Four of these let a fork truck lift a folded robot of 1,130 kg, and they come off before the robot works. Each is fixed to a vertical, machined iron face of the robot's turret, with the next one centred 276 mm further along the same face; a fork of 150 × 60 mm slides in level and parallel to the face, and must find its way in without exact steering. On one side of the robot the iron face ends 22 mm above the middle of the pockets. The worst-placed pocket carries about 4 kN upward at the middle of its opening, outdoors as well as in the plant, and 6,000 are needed a year.

A closed box section guides the fork on all four sides and needs no welding, so I saw 120 mm lengths from S355 tube of 203.2 × 101.6 × 7.9 mm. The opening is 187 × 86 mm, and the heads of the screws stand 12 mm into it from the mounted wall, which leaves 25 mm of play across the fork and 26 mm in height.

The load acts about 94 mm out from the inner face of the mounted wall. If the upper wall carried it alone as a cantilever, it would see 4,000 × 94 / 1,260 = 298 MPa, still under the yield of 355. The other walls share it.

Two M12 screws, 48 mm apart, hold the pocket from inside. Where the iron face ends 22 mm above them, the pocket tips about its edge, and the moment pulls each with 4,000 × 101.6 / (2 × 22), or about 9.2 kN, which is still little for an M12 screw. A slot of 84 × 34 mm in the outer wall lets the screws and their key through. Powder coating keeps off rust.

CAD program (build123d, mm):

```python
"""Fork pocket. The face that lies on the turret is z = 0; the fork goes in along x."""

import math
from typing import NamedTuple
from build123d import *

FLIP = Rot(180, 0, 0)
DRILL_POINT = 140
PITCH = {3: 0.5, 4: 0.7, 5: 0.8, 6: 1, 8: 1.25, 10: 1.5, 12: 1.75, 16: 2, 20: 2.5}
TAP_DRILL = {3: 2.5, 4: 3.3, 5: 4.2, 6: 5, 8: 6.8, 10: 8.5, 12: 10.2, 16: 14, 20: 17.5}
CLEARANCE = {3: 3.4, 4: 4.5, 5: 5.5, 6: 6.6, 8: 9, 10: 11, 12: 13.5, 16: 17.5, 20: 22}
CAP_HEAD = {3: (5.5, 2.5), 4: (7, 3), 5: (8.5, 4), 6: (10, 5), 8: (13, 6), 10: (16, 8), 12: (18, 10), 16: (24, 14), 20: (30, 17)}  # ISO 4762: head, key
WAYS = {"+X": (1, 0, 0), "-X": (-1, 0, 0), "+Y": (0, 1, 0), "-Y": (0, -1, 0), "+Z": (0, 0, 1), "-Z": (0, 0, -1)}


def facing(way, x=0, y=0, z=0):
    """The plane through a point that looks along +X, -Y and so on."""
    return Plane((x, y, z), x_dir=(0, 1, 0) if "X" in way else (1, 0, 0), z_dir=WAYS[way])


def rectangle(x0, x1, y0, y1, radius=0):
    return [(x0, y0, radius), (x1, y0, radius), (x1, y1, radius), (x0, y1, radius)]


def outline(corners):
    """A face from corners (x, y) or (x, y, radius)."""
    if sum(a[0] * b[1] - a[1] * b[0] for a, b in zip(corners, [*corners[1:], corners[0]])) < 0:
        corners = corners[::-1]
    points, bends, edges = [Vector(c[0], c[1]) for c in corners], [], []
    for k, (corner, p) in enumerate(zip(corners, points)):
        radius = corner[2] if len(corner) > 2 else 0
        back, on = (points[k - 1] - p).normalized(), (points[(k + 1) % len(points)] - p).normalized()
        half = math.radians(back.get_angle(on)) / 2
        run = radius / math.tan(half)
        bends.append((p + back * run, p + (back + on).normalized() * (radius / math.sin(half) - radius), p + on * run) if radius else (p,))
    for bend, following in zip(bends, [*bends[1:], bends[0]]):
        if len(bend) == 3:
            edges.append(Edge.make_three_point_arc(*bend))
        if (following[0] - bend[-1]).length > 1e-6:
            edges.append(Edge.make_line(bend[-1], following[0]))
    return Face(Wire(edges))


def meridian(profile):
    return Plane.XZ * outline(profile)


class Pocket(NamedTuple):
    """A flat floor inside rounded corners. free: nothing stands round it, so a face mill takes it."""

    name: str
    floor: Plane
    corners: list
    height: float
    free: bool = False

    def cutters(self):
        return [self.floor.location * Solid.extrude(outline(self.corners), (0, 0, self.height))]


class Holes(NamedTuple):
    """Holes into a face. kind: drill, flat (counterbore), ream or tap; depth is that of the full diameter or thread; fine: its pitch, if not coarse."""

    name: str
    face: Plane
    points: list
    d: float
    depth: float
    kind: str = "drill"
    fine: float = 0

    @property
    def drill(self):
        """Diameter and full-diameter depth of the drill."""
        if self.kind == "tap":
            return self.d - self.fine if self.fine else TAP_DRILL[self.d], self.depth + 2 * (self.fine or PITCH[self.d])
        return (round(self.d - 0.3, 1), self.depth + 0.55) if self.kind == "ream" else (self.d, self.depth)

    def cutters(self):
        d, deep = self.drill
        point = 0 if self.kind == "flat" else d / 2 / math.tan(math.radians(DRILL_POINT / 2))
        step = [(d / 2, -self.depth), (d / 2, -deep)] if deep > self.depth else []
        tool = Solid.revolve(meridian([(0, 0), (self.d / 2, 0), (self.d / 2, -self.depth), *step, (0, -deep - point)]), 360, Axis.Z)
        return [self.face.location * Pos(x, y) * tool for x, y in self.points]


class Screws(NamedTuple):
    """A set of cap screws whose heads bear on a face, and that pass through grip before their thread holds. washer: bore, outside and thickness of one that is part of the grip."""

    face: Plane
    points: list
    d: float
    length: float
    grip: float
    washer: tuple = ()

    def moved(self, place):
        return self._replace(face=Plane(place * self.face.location))

    def places(self, frame=Location()):
        return [frame * self.face.location * Pos(x, y) for x, y in self.points]

    def clear(self, name="screw holes"):
        return Holes(name, self.face, self.points, CLEARANCE[self.d], self.grip + 0.5)

    def clear_from_behind(self, name="screw holes"):
        return Holes(name, Plane(self.face.offset(-self.grip).location * FLIP), [(x, -y) for x, y in self.points], CLEARANCE[self.d], self.grip + 0.5)

    def tapped(self, name="threads", depth=0):
        return Holes(name, self.face.offset(-self.grip), self.points, self.d, depth or math.ceil(self.length - self.grip + 1.5 * PITCH[self.d]), "tap")

    def sunk(self, height, name="spot faces"):
        d, under = (self.washer[1] + 1, self.washer[2]) if self.washer else (CAP_HEAD[self.d][0] + 2, 0)
        return Holes(name, self.face.offset(height), self.points, d, height + under, "flat")


def machine(features):
    """Cuts faces and seats first, then the holes."""
    for holes in (False, True):
        tools = [tool for f in features if isinstance(f, Holes) == holes for tool in f.cutters()]
        if tools:
            add(tools, mode=Mode.SUBTRACT)


def pierced(face, *openings):
    return Face(face.outer_wire(), [o.outer_wire() for o in openings])


POCKET_TUBE = (203.2, 101.6, 7.938, 20)
POCKET_LENGTH = 120
POCKET_SCREWS = Screws(Plane.XY.offset(POCKET_TUBE[2]), [(-24, 0), (24, 0)], 12, 25, POCKET_TUBE[2])
POCKET_CUTS = [
    Pocket("driver slot", facing("+Z", z=POCKET_TUBE[0] - 10), rectangle(-42, 42, -17, 17, 17), 11),
    Holes("screw holes", facing("-Z"), POCKET_SCREWS.points, CLEARANCE[12], POCKET_TUBE[2] + 0.5),
]

width, height, wall, corner = POCKET_TUBE
with BuildPart() as pocket:
    extrude(facing("+X", z=width / 2) * pierced(*(outline(rectangle(w - height / 2, height / 2 - w, w - width / 2, width / 2 - w, corner - w)) for w in (0, wall))), POCKET_LENGTH / 2, both=True)
    machine(POCKET_CUTS)

result = pocket.part
```
